A folding drone carries its right rear motor on this arm, which swings 112° about a vertical post. Origin on the hinge axis at the underside of the arm's root; x runs to the motor, z up, mm.
- Post: 4.1, from z 9.75 down to 0.5. An O-ring needs a face at z 8.6 to press on with 20 N.
- Lower spigot: 8.62 across, up to z 1.3.
- Seat: six ribs of the body, level at z 0 and reaching 5.6 from the axis, carry the arm against the O-ring.
- Body window: z −0.2 to 6.6. Its ends stop the arm on flanks 5.2 from the axis.
- Detent spring: 45° nose with a 0.4 flat, 5.45 from the axis when home, at 208° and 96° anticlockwise from x, seen from above.
- Motor: axis x 74, base 14 across at z 2.6, two M1.6 screws at y ±4.8, 17 bell from z 5.9 up. Its leads leave the base at x 69.4; its shaft end, 2.4 across, reaches down to z 2.1.
- Three 0.7 leads, already on the motor, must reach the body through the hinge, unpinched.
- Loads: 0.72 N thrust; 10 N sideways at the motor, with the stop bearing 5 from the axis.
- 200,000 a year.

The leads are fixed to the motor, so their free ends are threaded through its floor and the hinge, and between these they are laid in sideways: the arm is a channel open below, closed later by a strip on two screw bosses. Moulded ABS with 1.1 mm walls gives that shape in one piece.

The root is 6.4 mm high to pass the window. Beyond it the beam deepens to 10.8 mm. A 10 N push gives 10 × 69 = 690 N mm at the stop. Counting only the two side walls, that is about 15 MPa, which ABS bears.

At the hinge, an 11.6 mm barrel surrounds a 6.6 mm hub about 7 mm long, bored for 0.16 mm of play. Three webs join them, and a curved slot beside the hub lets the leads through. Two notches 0.35 mm deep take the spring's nose.

The motor sits on a 1.1 mm floor inside an 18.2 mm cup whose rim stays 0.3 mm below the bell.

The part in FreeCAD (millimetres):

```python
"""Rear right arm."""

import math
import FreeCAD as App
import Part
from FreeCAD import Vector

WALL = 1.1
RIB = 1
DRAFT = 0.7
SMALL_PILOT = 1.1
SMALL_BOSS = 3
REAR_LENGTH, REAR_OPEN, REAR_FOLD = 74, 28, -112
REAR_BEAM = [(0, -5.2, 5.2, 0, 6.4), (22, -5, 5, 0, 6.4), (31, -4.7, 4.7, -2.2, 8.6), (67.5, -4.1, 4.1, -2.2, 8.6)]
REAR_CUP = -3.4  # underside of the motor cup
REAR_SLOT = (48, 0)
SLOT_LENGTH, SLOT_WIDTH = 20, 1.8
CUP_D, CUP_H, CUP_FLOOR = 18.2, 9, 6
BARREL_D, BARREL_H, BARREL_BORE = 11.6, 6.4, 8.8
PIVOT_D = 4.1
HUB_D = 6.6
HUB_TOP = 8.6
SPIGOT_H = 1.3
HINGE_PLAY = 0.16
RING_GAP = 1.15
PIVOT_ROOT, HUB_FOOT = HUB_TOP + RING_GAP, SPIGOT_H + 0.2
LEAD_SLOT, LEAD_STEP = 53, 13  # the motor's leads rise beside the hub, so far round from the beam and from each other
COVER_T, COVER_SCREWS = WALL, (15, -13)  # the screws stand so far from the hinge and from the motor
NOSE_TIP = 0.4
NOTCH = 0.35
BEARING_D = 4
MOTOR_SCREWS, MOTOR_THREAD, MOTOR_LEADS = [(0, 4.8), (0, -4.8)], 1.6, (-4.6, 0)


def tan(degrees):
    return math.tan(math.radians(degrees))


def polar(r, degrees):
    return r * math.cos(math.radians(degrees)), r * math.sin(math.radians(degrees))


def both(half):
    """A symmetric outline from its half at positive x."""
    return [*half, *((-p[0], *p[1:]) for p in half[::-1] if p[0])]


def oblong(x0, x1, y0, y1, r=0):
    return [(x0, y0, r), (x1, y0, r), (x1, y1, r), (x0, y1, r)]


def inset(points, by):
    """The sharp-cornered outline moved inward."""
    corners = [Vector(p[0], p[1], 0) for p in points]
    hand = math.copysign(1, sum(a.cross(b).z for a, b in zip(corners, corners[1:] + corners[:1])))
    out = []
    for k, c in enumerate(corners):
        a = (c - corners[k - 1]).normalize()
        b = (corners[(k + 1) % len(corners)] - c).normalize()
        q = c + Vector(-a.y - b.y, a.x + b.x, 0) * (hand * by / (1 + a.dot(b)))
        out.append((q.x, q.y))
    return out


def outline(points, z=0.0):
    """A closed wire at z. A point is x, y and perhaps a corner radius."""
    corners, ends = [Vector(p[0], p[1], z) for p in points], []
    for k, (p, c) in enumerate(zip(points, corners)):
        r = p[2] if len(p) > 2 else 0
        if not r:
            ends.append((c,))
            continue
        a = (corners[k - 1] - c).normalize()
        b = (corners[(k + 1) % len(points)] - c).normalize()
        half = a.getAngle(b) / 2
        middle = (a + b).normalize()
        ends.append((c + a * (r / math.tan(half)), c + middle * (r / math.sin(half) - r), c + b * (r / math.tan(half))))
    edges = []
    for here, after in zip(ends, ends[1:] + ends[:1]):
        if len(here) > 1:
            edges.append(Part.Arc(*here).toShape())
        edges.append(Part.LineSegment(here[-1], after[0]).toShape())
    return Part.Wire(edges)


def prism(points, z0, z1, draft=DRAFT):
    """The outline at z0, drawn out to z1; its walls lean in by the draft on the way."""
    if not draft:
        return Part.Face(outline(points, z0)).extrude(Vector(0, 0, z1 - z0))
    return Part.makeLoft([outline(points, z0), outline(inset(points, abs(z1 - z0) * tan(draft)), z1)], True, True)


def block(x0, x1, y0, y1, z0, z1, draft=0.0):
    return prism(oblong(x0, x1, y0, y1), z0, z1, draft)


def post(at, d, z0, z1, draft=DRAFT):
    """A round boss or hole of diameter d at z0, narrowing by the draft toward z1."""
    base, axis, high = Vector(at[0], at[1], z0), Vector(0, 0, math.copysign(1, z1 - z0)), abs(z1 - z0)
    if draft:
        return Part.makeCone(d / 2, d / 2 - high * tan(draft), high, base, axis)
    return Part.makeCylinder(d / 2, high, base, axis)


def pilot(at, d, z0, z1):
    """The cored hole of a thread-forming screw, open at z0."""
    return post(at, d + 0.05, z0, z1, 0.6)


def between(rows, x):
    """The row at x, on straight lines through the given ones."""
    a, b = next((a, b) for a, b in zip(rows, rows[1:]) if x <= b[0] or b is rows[-1])
    return tuple(u + (v - u) * (x - a[0]) / (b[0] - a[0]) for u, v in zip(a, b))


def beam(rows, wall=0.0, below=0.0, bevel=0.7):
    """An arm's beam along x, with bevelled upper edges. With a wall, the channel in it."""
    sections = []
    for x, y0, y1, z0, z1 in rows:
        y0, y1, z1, lean = y0 + wall, y1 - wall, z1 - wall, (z1 - wall - z0) * tan(1)
        points = [Vector(x, y, z) for y, z in (
            (y0 - below * tan(1), z0 - below),
            (y0 + lean, z1 - bevel),
            (y0 + lean + bevel, z1),
            (y1 - lean - bevel, z1),
            (y1 - lean, z1 - bevel),
            (y1 + below * tan(1), z0 - below),
        )]
        sections.append(Part.makePolygon(points + points[:1]))
    return Part.makeLoft(sections, True, True)


def cover_screws():
    """x, y and z of the two screws of an arm's cover; they leave the other side of the channel to the leads."""
    screws = []
    for x in (COVER_SCREWS[0], REAR_LENGTH + COVER_SCREWS[1]):
        row = between(REAR_BEAM, x)
        screws.append((x, row[1] + WALL + 1.9, row[3]))
    return screws


def arm_room():
    """The channel, the barrel's bore with the slot for the leads, and the space under the motor, all open below."""
    motor, ceiling, bore = (REAR_LENGTH, 0), REAR_CUP + CUP_FLOOR - WALL, BARREL_BORE + 0.02
    channel = beam([between(REAR_BEAM, 1), *REAR_BEAM[1:]], WALL, 2).cut(post(motor, CUP_D + 2.4, ceiling, 14, -DRAFT))
    fan = [(0, 0), *(polar(BARREL_BORE, -(LEAD_SLOT + turn)) for turn in (-2 * LEAD_STEP, 2.3 * LEAD_STEP))]
    roof = post((0, 0), BARREL_D, BARREL_H - WALL, BARREL_H, 0).cut(prism(fan, 0, BARREL_H + 1, 0.5))
    barrel = post((0, 0), bore, -1, BARREL_H, 0.5).cut(roof)
    return channel.fuse([barrel, post(motor, CUP_D - 2.1, REAR_CUP - 1, ceiling)])


def make_rear_left_arm():
    motor, cup, parting = (REAR_LENGTH, 0), REAR_CUP, REAR_BEAM[-1][3]
    floor, notch = cup + CUP_FLOOR, BARREL_D / 2 - NOTCH
    part = beam(REAR_BEAM).fuse([
        post((0, 0), BARREL_D, 0, BARREL_H, 0.5),
        post(motor, CUP_D, parting, cup + CUP_H),
        post(motor, CUP_D, parting, cup, 2),
    ])
    part = part.cut(post(motor, CUP_D + 0.2, cup + CUP_H, 14, -8))  # room for the bell
    part = part.cut(arm_room())

    # the hub, and three webs from it to the barrel
    hub = [post((0, 0), HUB_D, BARREL_H, end, 0.5) for end in (HUB_FOOT, HUB_TOP)]
    web = block(HUB_D / 2 - 0.5, BARREL_BORE / 2 + 0.5, -RIB / 2, RIB / 2, BARREL_H - WALL / 2, HUB_FOOT, 0.5)
    webs = [web.rotated(Vector(0, 0, 0), Vector(0, 0, 1), a) for a in (120, 180, 240)]
    part = part.fuse(hub + webs)
    part = part.cut([
        post((0, 0), PIVOT_D + HINGE_PLAY, PIVOT_ROOT, 0, 0.5),
        post((0, 0), PIVOT_D + HINGE_PLAY + 0.5, HUB_TOP, HUB_TOP - 0.4, 45),
    ])
    part = part.cut(post(motor, CUP_D - 2.3, floor, 14, -DRAFT))

    for turn in (0, REAR_FOLD):  # detent notches
        nose = prism(both([(NOSE_TIP / 2, notch), (NOSE_TIP / 2 + 1, notch + 1)]), 0, BARREL_H + 1, -0.5)
        part = part.cut(nose.rotated(Vector(0, 0, 0), Vector(0, 0, 1), 90 - REAR_OPEN - turn))

    for x, y, z in cover_screws():
        top = between(REAR_BEAM, x)[4] - WALL / 2 - 0.15
        part = part.fuse([
            post((x, y), SMALL_BOSS - 0.2, z + COVER_T, top, -DRAFT),
            block(x - 0.8, x + 0.8, y - 2.3, y, z + COVER_T, top - 0.4, -DRAFT),
        ])
        part = part.cut(pilot((x, y), SMALL_PILOT, z + COVER_T, top - 0.5))

    # motor seat
    seat = [post(motor, BEARING_D, floor, floor - WALL, 0)]
    for x, y in MOTOR_SCREWS:
        seat.append(post((motor[0] + x, motor[1] + y), MOTOR_THREAD + 0.2, floor, floor - WALL, 0))
    x, y = motor[0] + MOTOR_LEADS[0] - 0.6, motor[1] + MOTOR_LEADS[1]
    seat.append(prism(oblong(x - 1.5, x + 1.5, y - 1.5, y + 1.5, 0.5), floor, floor - WALL, 0))
    part = part.cut(seat)

    x, y = REAR_SLOT
    part = part.cut(prism(oblong(x - SLOT_LENGTH / 2, x + SLOT_LENGTH / 2, y - SLOT_WIDTH / 2, y + SLOT_WIDTH / 2, 0.8), 6, 13, 0))
    return part.removeSplitter()


part = make_rear_left_arm()

result = part.mirror(Vector(0, 0, 0), Vector(0, 1, 0))
Part.show(result)
```
